- Intermediate double gear in a spur train. It takes drive from one pinion and passes it on to a wheel, 2.2:1 at each mesh.
- Runs freely on a fixed hardened pin, 2.0 mm across. Both partners turn on a parallel pin 6.4 mm away.
- z = 0 at its front face, mm. Driven wheel: 22 teeth, module 0.4, 20°, shift -0.35, z = 0.05 to 1.85. Driving pinion: 10 teeth, module 0.4, shift +0.35, z = 2.2 to 4.65, with its own wheel directly behind.
- In front a fixed boss 3 across at z = -0.05. Behind, at z = 4.4, the end of another pinion on the same pin, 4.0 across its roots, turning faster.
- Parts on the pin float by up to 0.3 in all.
- 640 rpm; 0.154 N m through it for a moment. Grease for life.
- Yearly need: 100,000.

Two gears of different size sit side by side with no room for a hob to run out between them. A metal injection moulding in 42CrMo4, hardened afterwards, makes both at once.

The centre distance and ratio give 10 teeth on the pinion and 22 on the wheel, both at module 0.4. The small pinion is shifted outward by 0.35 against undercut, and the wheel inward by as much. Around the 2.03 mm bore the pinion keeps 0.6 mm of steel below its roots. The overload puts 0.154 / 0.002 = 77 N on its teeth.

The pinion is 2.45 mm long, which sets the wheel behind the one that the pinion drives. The wheel is 1.6 mm wide and stands 0.6 mm from the wheels in front and behind, twice the float.

A thrust hub 3 mm across and 0.3 mm high ends the part. It rubs on the next pinion inside that pinion's roots, at a small radius, and never on its teeth.

CAD program (CadQuery, mm):

```python
"""Third cluster."""

import math
import cadquery as cq

SPINDLE_D = 2  # rotor shaft, gear pins and the output shaft's stub
RUN_D = SPINDLE_D + 0.03
SMALL_LEAD = 0.15
DRAFT_CORE = 3
PRESSURE_ANGLE, BACKLASH, ROOT_CLEARANCE = 20, 0.05, 0.12
MODULE, SHIFT = 0.4, 0.35
WHEEL_TEETH = (22, MODULE, -SHIFT)
PINION_TEETH = (10, MODULE, SHIFT)
WHEEL_W = 1.6
PINION_W = 2.45  # neighbouring wheels stand 0.6 apart, twice the end play
THRUST_HUB_D, THRUST_HUB_L = 3, 0.3  # bears on the next pinion inside its roots
CLUSTER_L = PINION_W + WHEEL_W + THRUST_HUB_L


def tan(degrees):
    return math.tan(math.radians(degrees))


def polar(r, degrees):
    return r * math.cos(math.radians(degrees)), r * math.sin(math.radians(degrees))


def section(points):
    """A half section [(r, z), ...] revolved about z."""
    return cq.Workplane("XZ").polyline(points).close().revolve(360, (0, 0, 0), (0, 1, 0))


def teeth(number, module, shift, z=0):
    """An involute spur gear's outline at height z, with a tooth on +x."""
    pitch = module * number / 2
    base = pitch * math.cos(math.radians(PRESSURE_ANGLE))
    tip, root = pitch + module * (1 + shift), pitch - module * (1 - shift) - ROOT_CLEARANCE
    thickness = module * (math.pi / 2 + 2 * shift * tan(PRESSURE_ANGLE)) - BACKLASH / 2

    def involute(r):
        angle = math.acos(base / r)
        return math.tan(angle) - angle

    gap = math.pi / number - thickness / (2 * pitch) - involute(pitch)  # half the angle between two teeth, on the base circle
    heel = root * math.cos(gap) / (1 - math.sin(gap))  # where the fully rounded root runs tangent into the flank
    radii = [base + (tip - base) * (k / 4) ** 1.5 for k in range(5)]
    flank = [(r, math.degrees(thickness / (2 * pitch) + involute(pitch) - involute(r))) for r in radii]
    step, foot = 360 / number, flank[0][1]

    outline = cq.Workplane("XY", origin=(0, 0, z))
    for at in (k * step for k in range(number)):
        rising = [polar(r, at - half) for r, half in flank]
        falling = [polar(r, at + half) for r, half in reversed(flank)]
        left, right = at + foot, at + step - foot
        outline = (
            outline.spline(rising)
            .threePointArc(polar(tip, at), falling[0])
            .spline(falling)
            .lineTo(*polar(heel, left))
            .threePointArc(polar(root, at + step / 2), polar(heel, right))
            .lineTo(*polar(base, right))
        )
    return outline.close()


back = CLUSTER_L - THRUST_HUB_L

pinion = teeth(*PINION_TEETH).extrude(PINION_W)
wheel = teeth(*WHEEL_TEETH, z=back - WHEEL_W).extrude(WHEEL_W)
thrust_hub = section([
    (0, back),
    (THRUST_HUB_D / 2 + THRUST_HUB_L * tan(DRAFT_CORE), back),
    (THRUST_HUB_D / 2, CLUSTER_L),
    (0, CLUSTER_L),
])
bore = section([
    (0, 0),
    (RUN_D / 2 + SMALL_LEAD, 0),
    (RUN_D / 2, SMALL_LEAD),
    (RUN_D / 2, CLUSTER_L),
    (0, CLUSTER_L),
])

result = pinion.union(wheel).union(thrust_hub).cut(bore)
```
